- Last gear and output shaft of a steering servo: 0.3 N·m at stall, ±90° of travel, greased, in damp air up to 50 °C, 300,000 a year. Heights count from the wheel's underside.
- Driver: nylon pinion, 8 teeth, module 0.5, 20°, shift +0.15, 7.0 mm away, up to 3.9 mm high.
- Lower bearing: fixed 3 mm spigot, ending at 1.57 mm.
- Upper bearing: 6.06 mm bore in the cover, from 4.55 to 5.55 mm.
- Position sensor: 1.2 mm shaft, flatted to 0.9 mm, comes up through the spigot to 3.55 mm and must turn without play.
- Cover: a 142° rib facing the driver, underside at 3.95 mm. Its ends are the travel stops; they reach 6.6 mm from the axis, between 4.0 mm and the roof at 4.55 mm.
- Steering arm: 46-tooth bore for a 5.9 mm spline, 2 mm self-tapping centre screw, at least 3.5 mm of shaft above the cover.

One moulding joins wheel, bearings, stop and spline, so nothing can slip between them. The wheel has 20 teeth and a 3.9 mm face. At 5 mm radius it carries 60 N, for which I estimate 73 MPa at the roots and 114 MPa at the notch. Glass-filled PBT bears about 130 MPa at room temperature and less at 50 °C, so a stall in the heat is to be tested.

The underside has a 3.04 mm bore, 1.6 mm deep, and its floor rests on the spigot. Above it a D-shaped bore takes the sensor's shaft; three small crush ribs remove the play.

A 6 mm journal runs in the cover, then 4 mm of 46-groove spline stands free. The arm screw's 1.6 mm pilot is 5 mm deep and stops 0.8 mm above the D bore.

The stop tab is 38° wide and lies opposite the driver, where the wheel never meshes. It rises 0.55 mm above the wheel. At stall it presses with 74 N on about 0.45 × 2.1 mm, or 80 MPa, so it is a safeguard and not for regular use.

The model, in CadQuery:

```python
"""Output gear; z = 0 is the wheel's underside.

Heights among the constants, such as TOP, LEVEL_4, KEY_END and SPLINE_END, count from the cover's lower rim, 4.95 mm further down.
"""

import cadquery as cq
from math import acos, cos, pi, radians, sin, tan

RIB = 0.8
CRUSH = 0.05
CRUSH_W = 0.2
HIGH_STEP = 10.4
RING_H = 0.1
TOP = HIGH_STEP + RING_H
PRESSURE_ANGLE, BACKLASH = 20, 0.05  # each gear's backlash, in modules
WHEEL_4 = (0.5, 20, -0.15, 5.26, 4.63)  # module, count, shift, tip, foot
FACE_1, FACE_2, FACE_3, FACE_4 = 0.8, 1.1, 2.3, 3.9
GAP, STACK_GAP, END_PLAY = 0.2, 0.3, 0.05
SEAT_PLAY = 0.1
GATES = 3
OUTPUT_GATE_R = 3
GATE_WELL_D = 1.2
GATE_WELL_DEPTH = 0.3
DECK = -1.0
LEVEL_1 = DECK
BRIDGE_UNDER = LEVEL_1 + FACE_1 + GAP + END_PLAY
BRIDGE_TOP = BRIDGE_UNDER + RIB
LEVEL_2 = BRIDGE_TOP + GAP
LEVEL_3 = LEVEL_2 + FACE_2 + STACK_GAP
LEVEL_4 = LEVEL_3 + FACE_3 + GAP
PIN_LEAD_IN = 0.15
SPLINE_D, SPLINE_END, SPLINE_EDGE_R = 5.9, 14.5, 0.6
SPLINE_TEETH, SPLINE_ROOT_D, SPLINE_LAND = 46, 5.45, 0.04
ARM_MOUTH, ARM_MOUTH_DEPTH = 2.4, 0.4
ARM_PILOT, ARM_PILOT_DEPTH = 1.6, 5
JOURNAL_D = 6
SPIGOT_D, SPIGOT_PLAY, SPIGOT_L = 3, 0.04, 1.6  # lower bearing and thrust face, which take most of the tooth force
KEY_Z, KEY_END = LEVEL_4 + SPIGOT_L, 8.7
TAB_ANGLE = 38
TAB_R = 5.1
TAB_H = 0.55
POT_SHAFT_D = 1.2
POT_SHAFT_FLAT = 0.9


def at(r, angle):
    return r * cos(angle), r * sin(angle)


def gear_outline(module, count, shift, tip, foot):
    """Involute toothing with full round roots; a tooth faces +x. Under the base circle the flank is radial."""
    pitch_r = module * count / 2
    base_r = pitch_r * cos(radians(PRESSURE_ANGLE))
    thickness = pi / 2 + 2 * shift * tan(radians(PRESSURE_ANGLE)) - BACKLASH
    step = 2 * pi / count

    def involute(r):
        return tan(acos(base_r / r)) - acos(base_r / r)

    radii = [base_r + (tip - base_r) * share for share in (0, 0.04, 0.16, 0.36, 0.64, 1)]
    flank = [(r, thickness / count + involute(pitch_r) - involute(r)) for r in radii]
    foot_angle = flank[0][1]

    outline = cq.Workplane("XY").moveTo(*at(foot, -foot_angle))
    for k in range(count):
        middle = k * step
        rising = [at(r, middle - half) for r, half in flank]
        falling = [at(r, middle + half) for r, half in reversed(flank)]
        outline = (
            outline.lineTo(*rising[0])
            .spline(rising[1:], includeCurrent=True)
            .threePointArc(at(tip, middle), falling[0])
            .spline(falling[1:], includeCurrent=True)
            .lineTo(*at(foot, middle + foot_angle))
            .tangentArcPoint(at(foot, middle + step - foot_angle), relative=False)
        )
    return outline.close()


def sector(radius, angle, heading=0):
    middle, half = radians(heading), radians(angle / 2)
    return (
        cq.Workplane("XY")
        .lineTo(*at(radius, middle - half))
        .threePointArc(at(radius, middle), at(radius, middle + half))
        .close()
    )


shoulder, end = TOP - LEVEL_4, SPLINE_END - LEVEL_4
groove_w = pi * SPLINE_D / SPLINE_TEETH - SPLINE_LAND
groove_depth = (SPLINE_D - SPLINE_ROOT_D) / 2

# V grooves of the spline
groove = (
    cq.Workplane("XY", origin=(0, 0, shoulder))
    .polyline([
        (0, -SPLINE_LAND / 2),
        (groove_depth, -groove_w / 2),
        (groove_depth, groove_w / 2),
        (0, SPLINE_LAND / 2),
    ])
    .close()
    .extrude(end - shoulder)
    .val()
)
grooves = (
    cq.Workplane("XY")
    .polarArray(SPLINE_ROOT_D / 2, 0, 360, SPLINE_TEETH)
    .eachpoint(lambda loc: groove.moved(loc), useLocalCoordinates=True)
)
gear = (
    cq.Workplane("XY")
    .circle(SPLINE_D / 2)
    .extrude(end)
    .faces(">Z")
    .edges()
    .fillet(SPLINE_EDGE_R)
    .cut(grooves)
)

gear = gear.union(cq.Workplane("XY").circle(JOURNAL_D / 2).extrude(shoulder))
gear = gear.union(gear_outline(*WHEEL_4).extrude(FACE_4))
# stop tab, on a solid sector where the wheel never meshes
gear = gear.union(sector(TAB_R, TAB_ANGLE, 180).extrude(FACE_4 + TAB_H))

gear = (
    gear.faces(">Z")
    .workplane(origin=(0, 0, 0))
    .cboreHole(ARM_PILOT, ARM_MOUTH, ARM_MOUTH_DEPTH, ARM_PILOT_DEPTH)
)
gear = gear.cut(
    cq.Workplane("XY")
    .polarArray(OUTPUT_GATE_R, 0, 360, GATES)
    .circle(GATE_WELL_D / 2)
    .extrude(GATE_WELL_DEPTH)
)
# runs on the fixed spigot, and its floor is the thrust face
gear = (
    gear.faces("<Z")
    .workplane(origin=(0, 0, 0))
    .cskHole(SPIGOT_D + SPIGOT_PLAY, SPIGOT_D + 2 * PIN_LEAD_IN, 90, SPIGOT_L)
)

# keyed bore: two crush ribs on the flat and one opposite take all play out
key_l = KEY_END - KEY_Z
flat, root = POT_SHAFT_FLAT - POT_SHAFT_D / 2, CRUSH_W - CRUSH
key_plane = cq.Workplane("XY", origin=(0, 0, SPIGOT_L))
bore = (
    key_plane.circle((POT_SHAFT_D + SEAT_PLAY) / 2)
    .extrude(key_l)
    .cut(
        cq.Workplane("XY", origin=(flat + SEAT_PLAY / 2, 0, SPIGOT_L))
        .box(POT_SHAFT_D, 2 * POT_SHAFT_D, key_l, centered=(False, True, False))
    )
    .cut(
        cq.Workplane("XY", origin=(0, 0, SPIGOT_L))
        .pushPoints([
            (flat + root, POT_SHAFT_D / 4),
            (flat + root, -POT_SHAFT_D / 4),
            (-POT_SHAFT_D / 2 - root, 0),
        ])
        .polygon(4, 2 * CRUSH_W)
        .extrude(key_l)
    )
)

result = gear.cut(bore)
```
